A robot's cable bundle leaves the turret upwards through a gland and then loops sideways to the upper arm. I need a support that holds the start of that loop.

Take the turret's axis and the top of the gland's housing as datum, x toward the turret's wall. The wall has two milled seats at x −22, with M6 threads at y ±58, z 25. The gland on the housing reaches x −18. The bundle is 14 mm thick and must be held at y 0, z 82, pointing along x, in a split clamp of 76 x 36 mm with M4 screws 64 mm apart. The clamp's back lies at x −80. The upper arm swings past beyond x −105. Stay above z 0. The hose can tug with 200 N in any direction. Annual quantity: 60.

The clamp stands 58 mm out from the wall and 57 mm above the screws. A bent U reaches both in one piece: 4 mm S235 sheet, laser-cut, with two bends of 4 mm inner radius.

The short leg lies against the wall. It widens to 136 mm, because the screws are 116 mm apart, while the rest is only 80 mm wide. The floor runs 3 mm above the gland's housing and stops 4 mm beside the gland. The long leg rises to z 104 and carries the clamp on its outer face.

A 28 mm hole leaves 7 mm round the bundle, so only the clamp's rubber touches it. The M4 screws thread straight into the sheet, and no nuts are needed behind it.

A tug of 200 N along x, about 75 mm above the floor, gives 15 N m. On a section of 80 x 4 mm that is 70 MPa. A slanting tug, up toward the wall or down away from it, is worse. At the bend by the wall its lever is 98 mm, which gives 19.6 N m and 92 MPa. At the screws its lever is 83.5 mm, and each wing of 20 x 4 mm takes half of the 16.7 N m as torsion, a shear of about 90 MPa. S235 yields at 235 MPa, and in shear at about 136 MPa, so the bracket holds.

CAD program (CadQuery, mm):

```python
"""Cable bracket. The top of the gland's housing, the brief's z 0, lies at z 310 here; x and y are the brief's."""

import cadquery as cq

CLEARANCE = {3: 3.4, 4: 4.5, 5: 5.5, 6: 6.6, 8: 9, 10: 11, 12: 13.5, 16: 17.5}  # ISO 273 medium

ARM_CLAMP = (76, 36, 64, 14)  # length, width, screw pitch, bore
HOOD_ZS = (287, 310)
BRACKET_T, BRACKET_XS, BRACKET_FLOOR, BRACKET_W, BRACKET_WING, BRACKET_EYE = 4, (-80, -22), HOOD_ZS[1] + 3, 80, (68, 325, 345), 392  # wing: half width, from, to
BRACKET_THREADS = [(y, sum(BRACKET_WING[1:]) / 2) for y in (-58, 58)]
BRACKET_CLAMP_THREADS = [(y, BRACKET_EYE) for y in (-ARM_CLAMP[2] / 2, ARM_CLAMP[2] / 2)]
CABLE_EYE, BRACKET_TOP = 28, BRACKET_EYE + 22

out, wall = BRACKET_XS
bend = 2 * BRACKET_T

# a sheet bent to a U with an inner radius of one thickness
bracket = (
    cq.Workplane("XZ")
    .moveTo(out, BRACKET_TOP)
    .lineTo(out, BRACKET_FLOOR + bend)
    .tangentArcPoint((out + bend, BRACKET_FLOOR), relative=False)
    .lineTo(wall - bend, BRACKET_FLOOR)
    .tangentArcPoint((wall, BRACKET_FLOOR + bend), relative=False)
    .lineTo(wall, BRACKET_WING[2])
    .lineTo(wall - BRACKET_T, BRACKET_WING[2])
    .lineTo(wall - BRACKET_T, BRACKET_FLOOR + bend)
    .tangentArcPoint((wall - bend, BRACKET_FLOOR + BRACKET_T), relative=False)
    .lineTo(out + bend, BRACKET_FLOOR + BRACKET_T)
    .tangentArcPoint((out + BRACKET_T, BRACKET_FLOOR + bend), relative=False)
    .lineTo(out + BRACKET_T, BRACKET_TOP)
    .close()
    .extrude(BRACKET_W / 2, both=True)
)

wing = cq.Workplane("XY", origin=(wall - BRACKET_T, 0, BRACKET_WING[1])).box(
    BRACKET_T, 2 * BRACKET_WING[0], BRACKET_WING[2] - BRACKET_WING[1], centered=(False, True, False)
)
bracket = bracket.union(wing)

wing_holes = (
    cq.Workplane("YZ", origin=(wall - BRACKET_T - 0.5, 0, 0))
    .pushPoints(BRACKET_THREADS)
    .circle(CLEARANCE[6] / 2)
    .extrude(BRACKET_T + 1)
)
cable_eye = (
    cq.Workplane("YZ", origin=(out - 0.5, 0, 0))
    .pushPoints([(0, BRACKET_EYE)])
    .circle(CABLE_EYE / 2)
    .extrude(BRACKET_T + 1)
)
clamp_threads = (
    cq.Workplane("YZ", origin=(out - 0.5, 0, 0))
    .pushPoints(BRACKET_CLAMP_THREADS)
    .circle(4 / 2)
    .extrude(BRACKET_T + 1)
)

result = bracket.cut(wing_holes).cut(cable_eye).cut(clamp_threads)
```
